A robotic finger grips with a rubber pad near its knuckle. This cover carries the pad and closes the front of the first link. Points are (y, z) from the knuckle: y toward the back, z along the finger.

- Pad: 19.2 × 17.5 mm, on a plane from (−16.7, 16.3) to (−11.6, 37.3). Load: 37.5 N.
- The metal link's sides lie at x = 6.2 to 9.2, with front faces at y = −2.5. M1.6 threads enter them at y = 0, z = 21.5 and 38.
- A crank and the lugs that carry it lie within x = ±5.
- Rod joints at x = 5 to 12 round (−14.5, 16.3), radius 3, stay free.
- A back cover meets this one at y = 4. Its tabs share the screws at z = 21.5 and leave 1 mm beside the link.
- The next finger is 29.3 mm away.
- 160 a year.

The grip must reach the metal link without bending a thin shell. Two ribs behind the pad stand on the link's front faces, outside the crank's room. Together they bear on about 98 mm², so 37.5 N is 0.4 MPa. Between them the wall thickens from 1.2 to 2.6 mm where the crank leaves space.

Ribs, bosses and a curved skin in one piece would need a costly mould for 160 a year. It is printed in PA12.

At z = 38 a boss on each side takes a screw. At z = 21.5 an ear 1 mm thick slips between link and back cover and shares that screw. Two screws a side stop the cover from swinging, and the ear's hole is slotted to 2.2 mm along the finger to absorb printing error.

The front is cut away round the rod joints, with a narrow apron between them. At 24.4 mm wide it leaves nearly 5 mm to the next finger.

The model, in FreeCAD:

```python
"""Proximal front cover. An ear on each rib takes the back cover's screw too, so that neither cover can swing."""

import math
import FreeCAD as App
import Part
from FreeCAD import Vector

PROXIMAL = 48
SIDE_OUT = 9.2
LUG_OUT = 5
BAR = 2.5
COVER_SCREWS = (38, 29.5, 21.5)
MINI_CLEAR = 1.8
MINI_SINK = 2.8
WALL = 1.2
GAP = 0.2
PROXIMAL_HALF, PROXIMAL_BACK, PROXIMAL_SEAM = 12.2, 8.3, 4
PROXIMAL_FACE = ((-16.7, 16.3), (-11.6, 37.3))  # the face under the pad
APRON_HALF, APRON = 4.8, [(-14.6, 20.4), (-15.7, 20.4), (-17.9, 17, 3), (-17.9, 14.2, 0.5), (-16.9, 14.2), (-16.9, 17, 2), (-15.5, 19.2)]  # over the cross shaft, between the rods
ROOT_EDGE, ROOT_BEVEL = ((4, 0.5), (-10.3, 14)), (0.6, 1.6)  # the covers' slanted edge at the knuckle; depth and width of its bevel
TOP_EDGE = ((-9.5, 37.3), (-3, 45))
PAD_RIB_IN, PAD_RIB_Z, PAD_BEAM = LUG_OUT + 0.3, (20.2, 36.5), (2.6, 28.5, 30.5)  # under the pad; the thicker wall between the ribs, and its ramp
COVER_EAR = (1, 2.4, -8, 2.2)  # a finger's front cover laps under the back cover's tab: thickness, radius, root, and length of its slot


def on_face(face, z):
    """The y of a slanted face, given by two points, at height z."""
    (y0, z0), (y1, z1) = face
    return y0 + (y1 - y0) * (z - z0) / (z1 - z0)


def joined(arcs):
    """A face from corners (start, middle, end), with straight lines between them."""
    edges = []
    for (a, m, b), (following, _, _) in zip(arcs, arcs[1:] + arcs[:1]):
        if (b - a).Length > 1e-6:
            edges.append(Part.Arc(a, m, b).toShape())
        if (following - b).Length > 1e-6:
            edges.append(Part.LineSegment(b, following).toShape())
    return Part.Face(Part.Wire(edges))


def outline(corners):
    """A polygon; a third number rounds that corner."""
    arcs = []
    for k, c in enumerate(corners):
        p = Vector(c[0], c[1], 0)
        if len(c) < 3 or not c[2]:
            arcs.append((p, p, p))
            continue
        before, after = corners[k - 1], corners[(k + 1) % len(corners)]
        u = (Vector(before[0], before[1], 0) - p).normalize()
        v = (Vector(after[0], after[1], 0) - p).normalize()
        half = math.acos(u.dot(v)) / 2
        arcs.append((p + u * (c[2] / math.tan(half)), p + (u + v).normalize() * (c[2] / math.sin(half) - c[2]), p + v * (c[2] / math.tan(half))))
    return joined(arcs)


def both_sides(corners):
    """The corners of a symmetric outline, from those of its right half."""
    return [*corners, *[(-c[0], *c[1:]) for c in reversed(corners)]]


def belt(circles):
    """The outline that runs anticlockwise round circles (x, y, r); a radius of 0 is a sharp corner."""
    normals = [math.atan2(b[1] - a[1], b[0] - a[0]) - math.acos((a[2] - b[2]) / math.dist(a[:2], b[:2])) for a, b in zip(circles, circles[1:] + circles[:1])]
    arcs = []
    for (x, y, r), a, b in zip(circles, normals[-1:] + normals[:-1], normals):
        sweep = (b - a) % math.tau
        arcs.append(tuple(Vector(x + r * math.cos(a + sweep * t), y + r * math.sin(a + sweep * t), 0) for t in (0, 0.5, 1)))
    return joined(arcs)


def rectangle(x0, x1, y0, y1, r=0):
    return outline([(x0, y0, r), (x1, y0, r), (x1, y1, r), (x0, y1, r)])


def inset(corners, by):
    """The corners of an anticlockwise outline, moved in by so much."""
    moved = []
    for k, c in enumerate(corners):
        before, after = corners[k - 1], corners[(k + 1) % len(corners)]
        p = Vector(c[0], c[1], 0)
        u = (p - Vector(before[0], before[1], 0)).normalize()
        v = (Vector(after[0], after[1], 0) - p).normalize()
        q = p + Vector(-u.y - v.y, u.x + v.x, 0) * (by / (1 + u.dot(v)))
        moved.append((q.x, q.y, max(c[2] - math.copysign(by, u.cross(v).z), 0.3) if len(c) > 2 and c[2] else 0))
    return moved


def extrude_x(sketch, x0, x1):
    """Extrudes a side view (y, z)."""
    solid = sketch.extrude(Vector(0, 0, x1 - x0))
    solid.Placement = App.Placement(Vector(x0, 0, 0), App.Rotation(Vector(1, 1, 1), 120))
    return solid


def cylinder_x(z, d, x0, x1):
    return Part.makeCylinder(d / 2, x1 - x0, Vector(x0, 0, z), Vector(1, 0, 0))


def sides(x0, x1):
    """A span along x and its mirror image."""
    return ((x0, x1), (-x1, -x0))


FAR = 200


def proximal_skin(wall=0):
    def section(z):
        front = on_face(PROXIMAL_FACE, z)
        face = outline(inset(both_sides([(10.4, front, 1.6), (PROXIMAL_HALF, front + 4, 5), (PROXIMAL_HALF, 5, 4), (7.5, PROXIMAL_BACK, 6)]), wall))
        return face.translated(Vector(0, 0, z)).OuterWire
    return Part.makeLoft([section(-2), section(PROXIMAL + 5)], True, True)


def along_edge(edge):
    """A placement across a slanted edge of the side view: x as the finger's, y square to the edge, z along it."""
    (y0, z0), (y1, z1) = edge
    return App.Placement(Vector(0, y0, z0), App.Rotation(Vector(1, 0, 0), math.degrees(math.atan2(y0 - y1, z1 - z0))))


def proximal_sleeve():
    """Both proximal covers as one, before they are parted."""
    top, (deep, wide) = PROXIMAL_FACE[1][1], ROOT_BEVEL
    side = outline([(10, ROOT_EDGE[0][1]), (*ROOT_EDGE[0], 2), (*ROOT_EDGE[1], 2), (-10.5, 19.7, 1.5), (-22, 19.7), (-22, top), TOP_EDGE[0], (*TOP_EDGE[1], 3), (-3, PROXIMAL + 3.2, 3), (3.2, PROXIMAL + 3.2, 3), (3.2, 46.8), (10, 46.8)])
    sleeve = proximal_skin().common(extrude_x(side, -FAR, FAR))
    sleeve = sleeve.cut(proximal_skin(WALL))
    for s in (1, -1):
        bevel = outline([(s * (PROXIMAL_HALF - 2 * deep), -wide), (s * (PROXIMAL_HALF + deep), -wide), (s * (PROXIMAL_HALF + deep), 2 * wide)]).extrude(Vector(0, 0, 2 * FAR))
        bevel.Placement = along_edge(ROOT_EDGE) * App.Placement(Vector(0, 0, -FAR), App.Rotation())
        sleeve = sleeve.cut(bevel)
    return sleeve.fuse(extrude_x(outline(APRON), -APRON_HALF, APRON_HALF)).removeSplitter()


def seam_outline(play):
    """The back cover's side view: a tab reaches forward to its screw and keys the front cover."""
    z, y = COVER_SCREWS[2], PROXIMAL_SEAM - play
    return outline([(y, -5), (FAR, -5), (FAR, FAR), (y, FAR), (y, z + 4.2 + play, 1), (-2.6 - play, z + 2 + play, 1.5), (-2.6 - play, z - 2 - play, 1.5), (y, z - 3 - play, 1)])


def pad_ribs():
    """Two ribs stand on the phalanx's sides and take the grip into it; where the crank leaves room, the wall between them is thicker."""
    def under(z, deep):
        return (on_face(PROXIMAL_FACE, z) + deep, z)

    (low, high), (thick, foot, full) = PAD_RIB_Z, PAD_BEAM
    rib = outline([under(low, WALL / 2), (-BAR, low), (-BAR, high), under(high, WALL / 2)])
    beam = outline([under(foot, WALL / 2), under(foot, WALL), under(full, thick), under(high, thick), under(high, WALL / 2)])
    return [extrude_x(rib, x0, x1) for x0, x1 in sides(PAD_RIB_IN, SIDE_OUT)] + [extrude_x(beam, -PAD_RIB_IN, PAD_RIB_IN)]


z, (thick, r, root, slot) = COVER_SCREWS[2], COVER_EAR
cover = proximal_sleeve().cut(extrude_x(seam_outline(GAP), -FAR, FAR))
for rib in pad_ribs():
    cover = cover.fuse(rib)
for x0, x1 in sides(SIDE_OUT, SIDE_OUT + thick):
    cover = cover.fuse(extrude_x(belt([(0, z, r), (root, z + 2 * r, 0), (root, PAD_RIB_Z[0], 0)]), x0, x1))
cover = cover.removeSplitter()
cover = cover.cut(extrude_x(rectangle(-MINI_CLEAR / 2, MINI_CLEAR / 2, z - slot / 2, z + slot / 2, MINI_CLEAR / 2), -FAR, FAR))
for x0, x1 in sides(SIDE_OUT, PROXIMAL_HALF - 0.5):
    cover = cover.fuse(cylinder_x(COVER_SCREWS[0], 3.8, x0, x1))
cover = cover.cut(cylinder_x(COVER_SCREWS[0], MINI_CLEAR, -FAR, FAR))
for x0, x1 in sides(PROXIMAL_HALF - 0.7, FAR):
    cover = cover.cut(cylinder_x(COVER_SCREWS[0], MINI_SINK, x0, x1))

result = cover.removeSplitter()
Part.show(result)
```
